- Transformer iron of an induction heater for bearings: two upright legs on a bottom limb, closed on top by a swinging yoke.
- Winding: 272 turns in all, on 400 V, 50 Hz. Keep the general flux density under 1.5 T.
- Datum: middle of the underside; x to the right, z up.
- Coils: one per leg, centred at x = ±143 mm. Their formers are 74 mm square inside, with at least 2 mm for wedges on every side, and stand at z = 70.
- Yoke: 356 × 90 mm, ground flat, lying at z = 345. It swings in from the front, drooping slightly under load, and its leading edge has a 4° ramp.
- Base clamps: M8 bolts in 10 mm insulating sleeves, front to back, at x = ±48 and ±144, z = 35.
- Hinge on the right leg, clamping plates on the left: 11.96 mm sleeves at x = ±143, z = 279 and 313. The hinge must not shift.
- Load: 1,620 N down, from 150 kg of work and the 15 kg yoke, shared by both legs.
- 400 a year.

Legs and limb are 70 × 70 mm, so the flux density is 400 / (4.44 × 50 × 272 × 0.0049) = 1.35 T, slightly more once the strips' insulation is counted. Beside the 12 mm holes the leg narrows to 58 mm, which gives about 1.6 T over a short length.

Solid iron would heat itself, so the core is stacked from 0.5 mm M400-50A strips, interleaved at the corners and varnished together. Straight strips are sheared without a press tool, which suits 400 a year.

Both poles are ground in one setting, so that the yoke lies flat on both. A gap of 0.1 mm at one pole would need 1.35 × 0.0001 / (4π × 10⁻⁷) = 107 ampere-turns at peak.

The poles' front and rear edges have a bevel 3 mm wide at 4°, 0.2 mm deep. At the front it meets the yoke's ramp at the same angle, so the yoke slides up instead of catching on an edge.

The leg holes are reamed to 12 mm, so the hinge's sleeves act as dowels. The limb's holes are 10.5 mm, since those bolts only clamp.

The model, in build123d:

```python
"""U core. Sheared strips, interleaved at the corners; both poles are ground together. Origin: middle of its underside."""

import math
from build123d import *

SIDES = (-1, 1)
POLE, POLE_X, POLE_H = 70, 143, 351
CORE_L = 2 * POLE_X + POLE
LEAD_IN, LEAD_ANGLE = 3, 4  # bevel that lets the yoke ride onto a pole
LEAD_DROP = LEAD_IN * math.tan(math.radians(LEAD_ANGLE))
SOLE_T = 6
TIE_HOLE = 10.5
LEG_HOLE = 12
HINGE_H, LEG_TIE_PITCH, LIMB_TIE_PITCH = 302, 34, 96
LIMB_TIES = [((k - 1.5) * LIMB_TIE_PITCH, SOLE_T + POLE / 2) for k in range(4)]
LEG_TIES = [(s * POLE_X, HINGE_H + k * LEG_TIE_PITCH / 2) for s in SIDES for k in SIDES]
leg_hole = LEG_HOLE

height = POLE_H - SOLE_T
with BuildPart() as core:
    with BuildSketch(Plane.XZ):
        Rectangle(CORE_L, height, align=(Align.CENTER, Align.MIN))
        with Locations((0, POLE)):
            Rectangle(CORE_L - 2 * POLE, height, align=(Align.CENTER, Align.MIN), mode=Mode.SUBTRACT)
        for ties, d in ((LIMB_TIES, TIE_HOLE), (LEG_TIES, leg_hole)):
            with Locations([(x, h - SOLE_T) for x, h in ties]):
                Circle(d / 2, mode=Mode.SUBTRACT)
    extrude(amount=POLE / 2, both=True)
    with BuildSketch(Plane.YZ):
        Polygon((POLE / 2, height), (POLE / 2 - LEAD_IN, height), (POLE / 2, height - LEAD_DROP), align=None)
        mirror(about=Plane.YZ)
    extrude(amount=CORE_L, both=True, mode=Mode.SUBTRACT)

result = core.part
```
